Both sides of a small travelling bridge must be driven alike, so one gear turns a wheel at each end of a common shaft. From the bridge's middle, plates with 8.05 mm plain bushes stand at ±413 mm, each wheel's hub fills 428 to 455 mm on its side, and on one side only the gear fills 415 to 428 mm; all three hubs have D-shaped bores for an 8 mm shaft with a flat 1 mm deep. On the other side a round-bored collar fills 415 to 423 mm; it and the gear keep the shaft from sliding endways. The gear brings 0.6 N m at 120 rpm, half of it for each wheel, each wheel of 15 mm radius carries about 25 N at 435 mm, and the work is indoor stop-and-go; 200 shafts a year.

The far wheel must follow the near one without visible lag, so torsional stiffness matters more than strength. Bright S235 bar of 8 mm needs no turning along its length. It is sawn to 910 mm, chamfered 0.4 mm, milled at the ends and chrome plated against wear in the bushes.

Half the torque travels about 862 mm to the far wheel. The twist is 300 x 862 / (80,000 x 402) = 0.008 rad, or 0.12 mm at the wheel's rim. The bridge stays square.

Each wheel overhangs its plate by 22 mm: 25 x 22 = 550 N mm, or 11 MPa in the round shaft.

The flats are 1 mm deep and lie on the same side, so torque passes by shape and set screws only keep hubs in place. One flat is 40.2 mm long, for gear and wheel. The other is 28 mm, for the wheel alone. The bearing places and the collar's seat stay round.

The model, in CadQuery:

```python
"""Cross shaft."""

import cadquery as cq

RAIL_X = 435
SHAFT_D = 8
SHAFT_FLAT = 1
FLAT_R = SHAFT_D / 2 - SHAFT_FLAT
LEAD_IN = 0.4
WHEEL_TREAD = 14
BELT_WIDTH = 6
HUB_LENGTH = 7
WHEEL_LENGTH = WHEEL_TREAD + BELT_WIDTH + HUB_LENGTH
GEAR_FACE = 6
GEAR_LENGTH = HUB_LENGTH + GEAR_FACE
END_PLAY = 0.2
CROSS_LENGTH = 2 * (RAIL_X - WHEEL_TREAD / 2 + WHEEL_LENGTH)

GEAR_FLAT, WHEEL_FLAT = WHEEL_LENGTH + GEAR_LENGTH + END_PLAY, WHEEL_LENGTH + 1  # lengths of the flats at a shaft's geared and plain end


def flatted_shaft(length):
    """Along x, geared end on the right, with flats on top for the hubs."""
    shaft = (
        cq.Workplane("YZ", origin=(-length / 2, 0, 0))
        .circle(SHAFT_D / 2)
        .extrude(length)
        .faces("<X or >X")
        .chamfer(LEAD_IN)
    )
    for x0, x1 in ((length / 2 - GEAR_FLAT, length / 2), (-length / 2, WHEEL_FLAT - length / 2)):
        flat = cq.Workplane(origin=((x0 + x1) / 2, 0, FLAT_R)).box(
            x1 - x0, 2 * SHAFT_D, SHAFT_D - FLAT_R, centered=(True, True, False)
        )
        shaft = shaft.cut(flat)
    return shaft


result = flatted_shaft(CROSS_LENGTH)
```
